A squeegee on a cleaning robot needs a small wheel behind it to set the height of its blade. This part holds that wheel. There are two on each robot, so 600 a year.

Take x from the arm's own middle, y to the rear and z from the floor. The squeegee's body is an aluminium plate 20 mm thick with its top at z = 44. In the arm's middle it runs from y = 248 to 289. A rubber blade with its clamp and screw heads stands behind it, to y = 297 and up to z = 43; the blade must come off without the arm.

The wheel is a bought castor, 44 mm in diameter, at y = 354. Its upright M8 stem starts at z = 52 and is 66 mm long. The cleaner's mechanic must be able to set its height by a few millimetres. Allow 30 N upward on the wheel. Ahead of y = 330 stay below z = 75, because the robot's floor plate and a cover hang there when the squeegee is raised. Expect detergent water.

The arm has to pass over the blade and then offer the stem a flat seat, so it is a strip bent to a step: foot on the plate, a rise behind the blade, and a shelf with its top at z = 69. The foot passes 1 mm over the blade, which so comes off to the rear beneath it.

At z = 66 the shelf's underside leaves 14 mm above the castor's shoulder. A nut above and one below clamp the stem anywhere in that range but for the lower nut's own 4 mm, which sets the blade's height.

Two M5 screws side by side at y = 268, near the middle of the plate, keep the arm from turning. The wheel's push lifts the foot, so the screw line is the weakest section: 30 × 86 / ((30 - 11) × 3²/6) = 91 MPa. Stainless 304, 3 mm thick and 30 mm wide, takes that and the detergent without paint.

CAD program (CadQuery, mm):

```python
"""Tail arm."""

import cadquery as cq

CLEAR = {3: 3.4, 4: 4.5, 5: 5.5, 6: 6.6, 8: 9}  # ISO 273 medium
T = 3  # steel sheet
CARRIER_Z = (24, 44)
TAIL_Y = 354
TAIL_ARM_Z = 69
TAIL_FOOT_Y = 268

top = CARRIER_Z[1]
foot_end = TAIL_FOOT_Y - 9
shelf_end = TAIL_Y + 14

# bends of inner radius T, outer radius 2 * T
arm = (
    cq.Workplane("YZ")
    .moveTo(foot_end, top)
    .lineTo(296, top)
    .tangentArcPoint((296 + 2 * T, top + 2 * T), relative=False)
    .lineTo(296 + 2 * T, TAIL_ARM_Z - 2 * T)
    .tangentArcPoint((296 + 3 * T, TAIL_ARM_Z - T), relative=False)
    .lineTo(shelf_end, TAIL_ARM_Z - T)
    .lineTo(shelf_end, TAIL_ARM_Z)
    .lineTo(296 + 3 * T, TAIL_ARM_Z)
    .tangentArcPoint((296 + T, TAIL_ARM_Z - 2 * T), relative=False)
    .lineTo(296 + T, top + 2 * T)
    .tangentArcPoint((296, top + T), relative=False)
    .lineTo(foot_end, top + T)
    .close()
    .extrude(15, both=True)
)
arm = arm.edges("|Z").edges("<Y").fillet(4)
arm = arm.edges("|Z").edges(">Y").fillet(10)

result = (
    arm.copyWorkplane(cq.Workplane("XY", origin=(0, 0, TAIL_ARM_Z)))
    .pushPoints([(d, TAIL_FOOT_Y) for d in (-7, 7)])
    .hole(CLEAR[5])
    .pushPoints([(0, TAIL_Y)])
    .hole(8.5)
)
```
